This part seals the lid of a motor controller's housing on a drone that works in spray and detergent; 900 are needed a year. Measured from the motor's axis, the lid reaches from 89 mm inboard to 48 mm outboard and 32 mm to each side, with corners of 4 mm radius. The housing's wall under its edge is 4 mm wide. Six round posts, 6.8 mm across, rise 0.8 mm above the wall's top, and the flat lid, of 2 mm aluminium sheet, is screwed down on them. They stand 27 mm to each side, at 27 mm outboard, 27 mm inboard and 83 mm inboard. Each is on a boss of 10.8 mm that merges with the wall; inner corners have a radius of 3.5 mm. The joint is opened for repairs.

The posts fix the gap at 0.8 mm, however hard the screws are tightened. A flat sheet of 1 mm would therefore be squeezed by 0.2 mm, a fifth, at the posts, but not between them. Solid EPDM of 60 Shore A squeezed that far pushes with at least 1 MPa, or 4 N on each millimetre of the 4 mm wall. Across the inboard end, where the screws are 54 mm apart, that would bow the lid by about 0.3 mm; the two settle with less than 0.1 mm of squeeze midway, and the sheet's usual tolerance of 0.2 mm can take that away. The gasket is therefore of soft closed-cell EPDM sponge, 1.5 mm thick: squeezed to 0.8 mm, it pushes with less than 0.2 MPa and bows the lid by less than 0.1 mm. That leaves at least 0.6 mm of squeeze midway, more than the tolerance of such a sponge sheet, about 0.4 mm, can take away. EPDM stands water, detergent and weather, and a loose gasket can be lifted off and replaced at a repair, which a bead of sealant can't.

The outline follows the lid and the inner edge follows the wall and its bosses, so no rubber hangs into the housing. Holes of 7 mm pass the 6.8 mm posts with 0.1 mm all round. They leave a strip of 1.5 mm towards the outside and 1.9 mm towards the inside, so the seal runs unbroken on both sides of each screw.

All of this is one flat shape, so a steel-rule die cuts it from sheet in one stroke. At 900 a year such a die is cheap, and no mould is needed.

CAD program (CadQuery, mm):

```python
"""Case gasket."""

import math

import cadquery as cq

BOTH = (1, -1)
CORNERS = [(1, 1), (-1, 1), (-1, -1), (1, -1)]
POD_TO = 48
POD_HALF = 32
CASE_FROM = -93
CASE_WALL = 4
FIN = 4
GASKET_T = 1.5  # soft closed-cell EPDM sponge, drawn free; the lid squeezes it to 0.8
LID_POST = 6.8
CASE_BOSS = 10.8
MOTOR_BOLTS, LID_BOLTS = [(27 * x, 27 * y) for x, y in CORNERS], [(-83, 27 * y) for y in BOTH]


def case_plan(start):
    return (
        cq.Workplane("XY")
        .center((start + POD_TO) / 2, 0)
        .rect(POD_TO - start, 2 * POD_HALF)
        .extrude(GASKET_T)
        .edges("|Z")
        .fillet(4)
    )


def case_room():
    """The pocket of the controller case, round the bosses of its screws."""
    left, right = CASE_FROM + FIN + CASE_WALL, POD_TO - CASE_WALL
    top = POD_HALF - CASE_WALL
    r = CASE_BOSS / 2
    motor_x, bolt_y = MOTOR_BOLTS[0]
    lid_x = LID_BOLTS[0][0]
    # where the bosses meet the long wall and the end wall
    dx = math.sqrt(r**2 - (top - bolt_y) ** 2)
    dy = math.sqrt(r**2 - (left - lid_x) ** 2)
    diagonal = r * math.sqrt(0.5)
    return (
        cq.Workplane("XY")
        .moveTo(right, 0)
        .lineTo(right, top)
        .lineTo(motor_x + dx, top)
        .threePointArc((motor_x, bolt_y - r), (motor_x - dx, top))
        .lineTo(-motor_x + dx, top)
        .threePointArc((-motor_x, bolt_y - r), (-motor_x - dx, top))
        .lineTo(lid_x + dx, top)
        .threePointArc((lid_x + diagonal, bolt_y - diagonal), (left, bolt_y - dy))
        .lineTo(left, 0)
        .mirrorX()
        .extrude(GASKET_T)
        .edges("|Z")
        .filter(lambda e: abs(e.Center().y) > 1)
        .fillet(3.5)
    )


result = (
    case_plan(CASE_FROM + FIN)
    .cut(case_room())
    .faces(">Z")
    .workplane(origin=(0, 0, GASKET_T))
    .pushPoints(MOTOR_BOLTS + LID_BOLTS)
    .hole(LID_POST + 0.2)
)
```
